- Closes the left side of a plug-in fan module, locks it in its bay and carries its floating plug.
- Datum: fan axis at mid-thickness; y minus toward the header.
- Face shells: rims end at z ±16, inner face x -48, and are cut away to x -47.9 from y -35.7 to 25.2; notches at y -35.7 to -22.8 and 9.8 to 25.2, ledges at x -47.3, z ±22.6. Each rim has a hollow lug toward the header, inside x -38.5 to -34.5, down to y -49.2.
- Bay wall x -50.3; window y 43.5 to 49.8, z ±6.
- Fan's edges: x -46, y -46. Grip block's flank: x -25.3, up to y 63; it stops the thumb.
- Plug: back centre at x -36.7, y -46.2; body x -38.7 to -34.3, z ±8.2. Ears y -52.5 to -49.6, tips z ±10.9, V-notches at x -35.5, z ±9.7. It floats 0.5 mm each way, self-centred, and snaps in from +x.
- Thumb release 5 to 20 N, 50 times. -10 to 70 °C, V-0.
- 100,000 a year.

The arm decides the material: it must bend again and again, so I use PC-ABS V-0. The piece is one straight-pull moulding, gated on a lower tab so that no weld line crosses the arm.

The arm is 18 mm wide, 3.1 mm thick at its root and 2.3 at its end. Drawing in the 2.2 mm catch takes at most about 20 N at the pad. That gives 25 MPa at the root, or 1.0% strain; the wall round the root gives and lowers both. The catch has a 30° ramp for entry and a square shoulder to hold. The arm cranks inward to a ridged pad, which leaves the thumb a well 18 mm wide and 12 deep.

Four tabs snap into the shells' notches, and keys sit behind their rims.

The plug's ears lie between two plates 3 mm apart. A sprung tongue snaps over each ear, and its tooth presses into the V-notch and centres the plug. Feet beside the fan's flange back up the holder.

The model, in CadQuery:

```python
"""Latch side. Closes the left side, and carries the latch arm and the plug's holder."""

from math import radians, tan
import cadquery as cq

DRAFT, SHUT_OFF = 0.6, 3
WIDTH = 100
HEIGHT = 48
SIDE, MID = WIDTH / 2, HEIGHT / 2
WALL = 2
RIM = 8
LUG_X = (-40, -33)
LEDGE = 1.4
TABS_Y, TAB_X = ((-35.5, -23), (10, 25)), -46.5
FLANGE_Y = 50.4
GRIP_TOP = 63
ARM_ROOT, ARM_END, ARM_HALF, ARM_T, PAD_X = 22, 48.7, 9, (3.1, 2.3), -32
PAD_RIDGES = [(55, 0.5), (58, 0.5), (GRIP_TOP - 1.2, 1.2)]  # y, height
CATCH_Y = 49.5
CATCH_H = 2.2
BRACKET_Y, EAR_SLOT_Y, HOLDER_Y, TONGUE_Z, TONGUE_T = (-49.6, -47.8), -52.6, -55, 11.4, 1.1
POST_X, PLATE_X, GUARD_X, KEYS_Y = (-45.8, -44.5), -42.5, -39.5, ((-42.5, -36.5), (34, 42))
FOOT_X, FOOT_Y, WEB_HALF = (-38.25, -34.75), (-48.95, -46.3), 7.5
PLUG_AT = (-36.7, -46.2, MID)
PLUG_HALF = 8.2
FLOAT = 0.5
PLUG_BACK = -2
PLUG_BODY = 2.4
NOTCH_X, NOTCH_Z, NOTCH_SLOPE, TOOTH_W, TOOTH_PRELOAD = 1.2, 9.7, 0.7, 1, 0.2
TOOTH_Y = (EAR_SLOT_Y + 0.2, BRACKET_Y[0] - 1.2)


def both_sides(half):
    """An outline that is symmetric about its first axis."""
    return half + [(u, -v) for u, v in reversed(half)]


def block(x, y, z, draft=0):
    """A block between pairs of x, y and z, drawing in along x by the draft."""
    return (
        cq.Workplane("YZ", origin=(x[0], (y[0] + y[1]) / 2, (z[0] + z[1]) / 2))
        .rect(y[1] - y[0], z[1] - z[0])
        .extrude(x[1] - x[0], taper=draft)
    )


def across_arm(outline, half=ARM_HALF):
    """Extrude an outline in x, y over the width of the arm."""
    return cq.Workplane("XY", origin=(0, 0, -half)).polyline(outline).close().extrude(2 * half)


def along_y(outline, start, end):
    """Extrude an outline in x, z from start to end."""
    return cq.Workplane("XZ", origin=(0, end, 0)).polyline(outline).close().extrude(end - start)


def thumb_pad():
    inner, top = WALL - SIDE, ARM_END + WALL
    body = across_arm([(inner, ARM_END), (PAD_X + WALL, ARM_END + 0.3), (PAD_X + WALL, GRIP_TOP),
                       (PAD_X, GRIP_TOP), (PAD_X, top + 0.3), (inner, top)])
    for y, height in PAD_RIDGES:
        body = body.union(block((PAD_X - height, PAD_X), (y, y + 1.2), (-ARM_HALF, ARM_HALF)))
    return body.intersect(block((inner, 0), (0, 2 * GRIP_TOP), (-ARM_HALF, ARM_HALF), SHUT_OFF))


outer, inner, edge, catch = -SIDE, WALL - SIDE, MID - RIM - 0.2, MID - LEDGE
(a, b), (c, d) = TABS_Y
plug_back, plug_face, rail = PLUG_AT[0] + PLUG_BACK - FLOAT, PLUG_AT[0] + PLUG_BODY + FLOAT, PLUG_HALF + FLOAT
tooth, point, half = PLUG_AT[0] + NOTCH_X, NOTCH_Z - TOOTH_PRELOAD, TOOTH_W / 2
flank, root, lean = NOTCH_SLOPE * half, TONGUE_Z + 0.5 - point, (FOOT_X[0] - inner + 1) * tan(radians(SHUT_OFF))

part = (
    cq.Workplane("YZ", origin=(outer, 0, 0))
    .polyline(both_sides([
        (BRACKET_Y[1] - 0.7, edge), (a - 1, edge), (a - 1, 12), (a, 12), (a, MID), (b, MID), (b, 12), (b + 1, 12),
        (b + 1, MID - 0.4), (c, MID - 0.4), (c, MID), (d, MID), (d, edge), (FLANGE_Y - 0.4, edge),
        (FLANGE_Y - 0.4, ARM_HALF + 1.2), (ARM_ROOT, ARM_HALF + 1.2), (ARM_ROOT, ARM_HALF), (ARM_END + WALL, ARM_HALF),
    ]))
    .close()
    .extrude(WALL)
)

# The arm is thickest at its root and cranks in to its thumb pad; the catch has a 30 degree ramp
part = (
    part
    .union(across_arm([(inner, ARM_ROOT - 20), (outer + ARM_T[0], ARM_ROOT - 10), (outer + ARM_T[0], ARM_ROOT + 4),
                       (outer + ARM_T[1], ARM_END + 1), (inner, ARM_END + 1)]))
    .union(thumb_pad())
    .union(across_arm([(outer, CATCH_Y), (outer - CATCH_H, CATCH_Y), (outer - CATCH_H, CATCH_Y - 1),
                       (outer, CATCH_Y - 1 - CATCH_H / tan(radians(30)))], 5))
)

# Plug holder: a bracket and a front plate, between which the plug's ears float
slot_y = (HOLDER_Y - 1, BRACKET_Y[1] + 1)
plug_slot = (
    cq.Workplane("ZY", origin=(LUG_X[1], (slot_y[0] + slot_y[1]) / 2, 0))
    .rect(2 * (rail + 0.1), slot_y[1] - slot_y[0])
    .extrude(LUG_X[1] - plug_back, taper=1)
)
part = (
    part
    .union(block((inner - 1, LUG_X[1]), BRACKET_Y, (-edge, edge), DRAFT))
    .union(block((PLATE_X, plug_face - FLOAT), (HOLDER_Y, EAR_SLOT_Y), (1 - TONGUE_Z, TONGUE_Z - 1), DRAFT))
    .union(block((plug_back - 1.8, plug_back), (EAR_SLOT_Y - 0.5, BRACKET_Y[0] + 0.5), (-WEB_HALF, WEB_HALF)))
    .cut(plug_slot)
)

# Details of the upper half, mirrored to the lower one
details = cq.Workplane("XY")
for start, end in TABS_Y:
    details = details.union(along_y([(inner, catch), (TAB_X, catch), (TAB_X, catch + 0.2), (TAB_X - 1, MID), (inner, MID)], start, end))

# Keys behind the shells' rims
for start, end in KEYS_Y:
    details = details.union(along_y([(inner, edge - 1.5), (inner + 1.7, edge - 1.5), (inner + 1.7, edge + 2), (inner + 0.7, edge + 2),
                                     (inner + 0.2, edge + 1.2), (inner + 0.2, edge), (inner, edge)], start, end))

# A foot in each shell's lug passes a push on the plug to the fan's flange
foot_rib = (
    cq.Workplane("XY", origin=(0, 0, edge - 1))
    .polyline([(inner - 1, FOOT_Y[0]), (FOOT_X[0], FOOT_Y[0]), (FOOT_X[0], FOOT_Y[1]), (inner - 1, FOOT_Y[1] + lean)])
    .close()
    .extrude(1)
)
details = (
    details
    .union(block((inner - 1, FOOT_X[1]), (BRACKET_Y[1] - 0.5, FOOT_Y[1]), (TONGUE_Z, edge), DRAFT))
    .union(block(FOOT_X, FOOT_Y, (edge - 1, edge + 2), DRAFT))
    .union(foot_rib)
)

# A tongue under a guard snaps over each ear. Its tooth, drawn free, presses into the ear's notch and centres the plug both ways
details = (
    details
    .union(block(POST_X, (HOLDER_Y, BRACKET_Y[0] + 0.5), (TONGUE_Z, edge - 0.3)))
    .union(block((POST_X[1], GUARD_X), (HOLDER_Y, BRACKET_Y[0] + 0.5), (edge - 1.8, edge - 0.3), DRAFT))
    .union(block((POST_X[1], plug_face + 2), (HOLDER_Y, BRACKET_Y[0] - 1), (TONGUE_Z, TONGUE_Z + TONGUE_T), DRAFT))
    .union(along_y([(tooth + u, point + z) for u, z in ((0, 0), (half, flank), (half, root), (-half, root), (-half, flank))], *TOOTH_Y))
)

result = part.union(details).union(details.mirror("XY"))
```
